A motor turns a hand-guided arm by a rope that is wrapped four times round this part and runs on to a large drum. The user must feel no slip or play.

All distances count from the motor's face.

- Motor shaft: 6 mm diameter, 29 mm long, with a flat on its last 7 mm. Peak torque 0.83 N m, both ways.
- Rope: 0.8 mm stainless steel. Its mean level is 43 mm. On the drum its centre runs at 114.4 mm radius.
- Reduction: about 23:1. The drum turns 200° in all.
- A bearing of 8 x 16 x 5 mm lies from 53.5 to 58.5 mm and supports the free end.
- Rope pull: up to 175 N.
- Fitted to its motor, the part must pass through a 15 mm hole.
- 40 a year.

The reduction sets the diameter: 114.4 / 23.3 = 4.9 mm to the rope's centre, so the groove's root is 9 mm across. The part is turned from stainless steel 303, with a helical groove of 0.9 mm pitch that keeps the 0.8 mm wraps apart.

Over 200° the capstan makes 13 turns, and the rope walks 11.7 mm. Four wraps take 3.6 mm more. The grooved length is therefore 17 mm, centred on 43 mm.

Toward the motor a 12 mm hub takes the shaft in a 6.01 mm reamed bore, and an M3 set screw bears on the shaft's flat. The hub passes the 15 mm hole. The bore ends before the grooves, so the part is solid where the rope pulls. With both ends held, 175 N at the worst place bends the 9 mm root with 2.3 N m, about 32 MPa.

The free end is a 7.97 mm journal, which slides into its 8 mm bearing. Removable retaining compound fills the 0.03 mm between them, which would otherwise be play.

CAD program (FreeCAD, mm):

```python
"""Turret capstan."""

import FreeCAD as App
import Part
from FreeCAD import Vector

MOTOR_SHAFT = 6
MOTOR_SHAFT_L = 29
CAPSTAN_D, CAPSTAN_FROM, CAPSTAN_HUB, CAPSTAN_SCREW_Z = 9, 4.5, 12, 26
TURRET_CAPSTAN_BEARING = (8, 16, 5)
TURRET_OVERHANG = 30  # shifts the hub's far end, the grooves and the free end away from the motor
GROOVE_PITCH, GROOVE_DEPTH, GROOVE_FLOOR, GROOVE_TO = 0.9, 0.2, 0.35, 21.5
X = Vector(1, 0, 0)
Z = Vector(0, 0, 1)
SLIP = 0.03


def turned(*points):
    """Revolves a half section of points (r, z)."""
    section = [Vector(r, 0, z) for r, z in points]
    face = Part.Face(Part.makePolygon(section + section[:1]))
    return face.revolve(Vector(0, 0, 0), Z, 360)


def rope_groove(body, overhang):
    """Keeps the wraps on a capstan apart."""
    root = CAPSTAN_D / 2
    corners = [Vector(root + r, 0, side * (GROOVE_FLOOR / 2 + r)) for r, side in ((0, -1), (0.25, -1), (0.25, 1), (0, 1))]
    profile = Part.makePolygon(corners + corners[:1])
    helix = Part.Wire(Part.makeHelix(GROOVE_PITCH, GROOVE_PITCH, root))
    turn = helix.makePipeShell([profile], True, True)
    for k in range(round((GROOVE_TO - CAPSTAN_FROM) / GROOVE_PITCH) + 1):
        body = body.cut(turn.translated(Z * (overhang + CAPSTAN_FROM + (k - 0.5) * GROOVE_PITCH)))
    return body


relief, crest, journal = CAPSTAN_D / 2 - 0.1, CAPSTAN_D / 2 + GROOVE_DEPTH, (TURRET_CAPSTAN_BEARING[0] - SLIP) / 2
hub, start, stop, end = (TURRET_OVERHANG + z for z in (CAPSTAN_FROM - 2.5, CAPSTAN_FROM, GROOVE_TO, MOTOR_SHAFT_L))
edge = 0.3  # chamfer on the hub's two rims and on the free end

part = turned(
    (0, CAPSTAN_FROM),
    (CAPSTAN_HUB / 2 - edge, CAPSTAN_FROM),
    (CAPSTAN_HUB / 2, CAPSTAN_FROM + edge),
    (CAPSTAN_HUB / 2, hub - edge),
    (CAPSTAN_HUB / 2 - edge, hub),
    (relief, hub),
    (relief, start),
    (crest, start),
    (crest, stop),
    (journal, stop),
    (journal, end - edge),
    (journal - edge, end),
    (0, end),
)
part = rope_groove(part, TURRET_OVERHANG)

# reamed bore for the motor shaft
bore = Part.makeCylinder((MOTOR_SHAFT + 0.01) / 2, MOTOR_SHAFT_L + 1.5 - CAPSTAN_FROM, Z * CAPSTAN_FROM, Z)
part = part.cut(bore)

# M3 set screw, from 1 mm outside the hub into the bore
screw = Part.makeCylinder(3 / 2, 4 + 1, Vector(CAPSTAN_HUB / 2 + 1, 0, CAPSTAN_SCREW_Z), X * -1)
part = part.cut(screw)

result = part
Part.show(result)
```
